Design the driven pulley of a robot arm's joint. It turns round a fixed post, and the next link hangs from it. 600 are needed a year.

Heights count up from the link's top face.

- Bearings: two of 30 x 42 x 7 mm, at 6 to 13 and 21 to 28 mm; a 42 mm ring below them also centres the link
- Belt: 3 mm GT tooth, 9 mm wide, middle at 13.5 mm; 5:1 from an 18-tooth pinion, whose flanges guide it
- Link: four M4 screws on a 52 mm circle, and a 3 mm dowel at 26 mm radius, midway between two screws
- Stop pin: 8 mm thick, at 35.5 mm radius in line with the dowel, from 8 to 28 mm high
- Room: 90 mm across up to 20 mm high, above that 59 mm and a track for the stop pin; the post's flange starts at 31 mm
- Peak torque 6.8 N m, tilting moment 80 N m
- Dry indoor use

One piece serves as pulley and bearing housing, so no fit between the two can add runout or height. The ratio asks for 90 teeth, which makes it 85.2 mm across, inside the 90 mm room.

It is turned from 6061, light on a moving arm, then the teeth are milled and the surface anodised against belt wear. The 42 mm bore runs straight from the bottom to 28 mm, so both bearing seats are bored in one setting. A 2 mm lip above, open to 38.5 mm, holds the upper outer ring.

The toothed rim is 11 mm wide for the 9 mm belt and has no flanges, as the pinion guides it. Below it a 62 mm neck gives the link's screws a 10 mm wall, with the holes in its middle; they hold 7 mm of thread. Above, the barrel narrows to 52 mm. The stop pin is pressed through the full rim, with about 2 mm left to the tooth roots. The top ends 1 mm under the post's flange.

CAD program (build123d, mm):

```python
"""Joint pulley. z = 0 lies 1.5 mm above the link's top face, from which the brief counts its heights."""

import math
from collections import namedtuple
from build123d import *

GAP = 1.5  # between one link and the next
LEAD_IN = 0.5
PITCH = {2: 0.4, 2.5: 0.45, 3: 0.5, 4: 0.7, 5: 0.8, 6: 1}
PRESS = 0.02  # holes that keep an m6 pin are reamed so much under size
DRILL_POINT = 0.3
Tooth = namedtuple("Tooth", "pitch width back land depth root tip groove flange rim round entry")
GT3 = Tooth(3, 9, 0.8, 0.38, 1, 1.7, 0.85, 1.14, 1.2, 10.3, 0.87, 0.25)  # 3MGT, the 3 mm GT tooth
JOINT_TEETH = 90
TOOTHED_W = 11
Joint = namedtuple("Joint", "bearing first spacer thread end bore collar flange flange_t pilot pilot_h circle screw seat tooth teeth belt_z rim neck barrel lip hub_circle dowel")
LARGE = Joint(bearing=(30, 42, 7), first=4.5, spacer=8, thread=28, end=-2.5, bore=20, collar=33.5, flange=58, flange_t=5, pilot=26, pilot_h=2, circle=46, screw=4, seat=34.5,
              tooth=GT3, teeth=JOINT_TEETH, belt_z=12, rim=TOOTHED_W, neck=62, barrel=52, lip=38.5, hub_circle=52, dowel=3)
DOWEL_IN = 4
STOP_R = 35.5
STRIKER = 8
SIDES = {"top": ((0, 0, 0), 2), "below": ((180, 0, 0), 2), "front": ((90, 0, 0), 1), "back": ((-90, 0, 0), 1), "right": ((0, 90, 0), 0), "left": ((0, -90, 0), 0)}


def spots(side, level, points):
    """Places on a face that looks to that side, their z pointing out of it; the points give the other two coordinates."""
    turn, axis = SIDES[side]
    return [Location((*p[:axis], level, *p[axis:]), turn) for p in points]


def polar(r, angle, about=(0, 0)):
    return about[0] + r * math.cos(math.radians(angle)), about[1] + r * math.sin(math.radians(angle))


def bolt_circle(d, count=4, about=(0, 0)):
    return [polar(d / 2, (k + 0.5) * 360 / count, about) for k in range(count)]


def turned(profile):
    """The solid of a profile (radius, z) about z."""
    with BuildPart() as solid:
        with BuildSketch(Plane.XZ):
            Polygon(*profile, align=None)
        revolve(axis=Axis.Z)
    return solid.part


def bore_out(places, profile):
    cutter = turned([(0, 0), *profile, *([(0, profile[-1][1])] if profile[-1][0] else [])])
    with Locations(*places):
        add(cutter, mode=Mode.SUBTRACT)


def drill(places, d, depth):
    bore_out(places, [(d / 2, 0), (d / 2, -depth)])


def blind(places, d, depth, core, beyond):
    step = [(core / 2, -depth), (core / 2, -depth - beyond)] if beyond else []
    bore_out(places, [(d / 2, 0), (d / 2, -depth), *step, (0, -depth - beyond - DRILL_POINT * core)])


def tap(places, d, grip):
    """Blind threads for screws that enter by grip."""
    blind(places, d, grip + 2 * PITCH[d], d - PITCH[d], 2 * PITCH[d])


def ream(places, d, depth):
    blind(places, d, depth, round(d - 0.2, 1), 1)


def sink(sketch, z0, z1, mode=Mode.SUBTRACT):
    extrude(sketch.moved(Location((0, 0, z0))), amount=z1 - z0, dir=(0, 0, 1), mode=mode)


def pitch_r(tooth, teeth):
    return teeth * tooth.pitch / (2 * math.pi)


def tip_r(tooth, teeth):
    return pitch_r(tooth, teeth) - tooth.land


def groove_arcs(tooth, teeth):
    """A pulley's rim, each arc by three points: round grooves that run into the tips with an entry radius. A groove lies on +x."""
    tip, step, arcs = tip_r(tooth, teeth), 360 / teeth, []
    middle, lip, apart = tip - tooth.groove + tooth.round, tip - tooth.entry, tooth.round + tooth.entry
    half = math.degrees(math.acos((middle ** 2 + lip ** 2 - apart ** 2) / (2 * middle * lip)))
    for angle in (k * step for k in range(teeth)):
        entries = []
        for s in (-1, 1):
            centre, crest = Vector(polar(lip, angle + s * half)), Vector(polar(tip, angle + s * half))
            flank = centre + (Vector(polar(middle, angle)) - centre) * (tooth.entry / apart)
            entries.append([tuple(p)[:2] for p in (crest, centre + (crest + flank - centre * 2).normalized() * tooth.entry, flank)][::-s])
        down, up = entries
        arcs += [down, [down[-1], polar(tip - tooth.groove, angle), up[0]], up, [up[-1], polar(tip, angle + step / 2), polar(tip, angle + step - half)]]
    return arcs


def cut_teeth(tooth, teeth, z, width):
    with BuildSketch() as grooves:
        Circle(tip_r(tooth, teeth) + 1)
        add(Face(Wire([Edge.make_three_point_arc(*arc) for arc in groove_arcs(tooth, teeth)])), mode=Mode.SUBTRACT)
    return grooves.sketch, z - width / 2, z + width / 2


def last_bearing(j):
    """Height of the upper bearing's top."""
    return j.first + 2 * j.bearing[2] + j.spacer


def hub_profile(j):
    r, tip, c = j.bearing[1] / 2, tip_r(j.tooth, j.teeth), LEAD_IN
    z0, z1, top = j.belt_z - j.rim / 2, j.belt_z + j.rim / 2, j.seat - j.flange_t - 1
    return [(r + c, -GAP), (j.neck / 2 - c, -GAP), (j.neck / 2, c - GAP), (j.neck / 2, z0), (tip, z0), (tip, z1), (j.barrel / 2, z1), (j.barrel / 2, top - c), (j.barrel / 2 - c, top),
            (j.lip / 2, top), (j.lip / 2, last_bearing(j)), (r, last_bearing(j)), (r, c - GAP)]


j = LARGE

with BuildPart() as pulley:
    add(turned(hub_profile(j)))
    tap(spots("below", -GAP, bolt_circle(j.hub_circle)), j.screw, 1.75 * j.screw + 0.25)
    ream(spots("below", -GAP, [(j.hub_circle / 2, 0)]), j.dowel - PRESS, DOWEL_IN)
    if j is LARGE:
        drill(spots("top", j.belt_z + j.rim / 2, [(STOP_R, 0)]), STRIKER - PRESS, j.rim)
    sink(*cut_teeth(j.tooth, j.teeth, j.belt_z, j.rim))

result = pulley.part
```
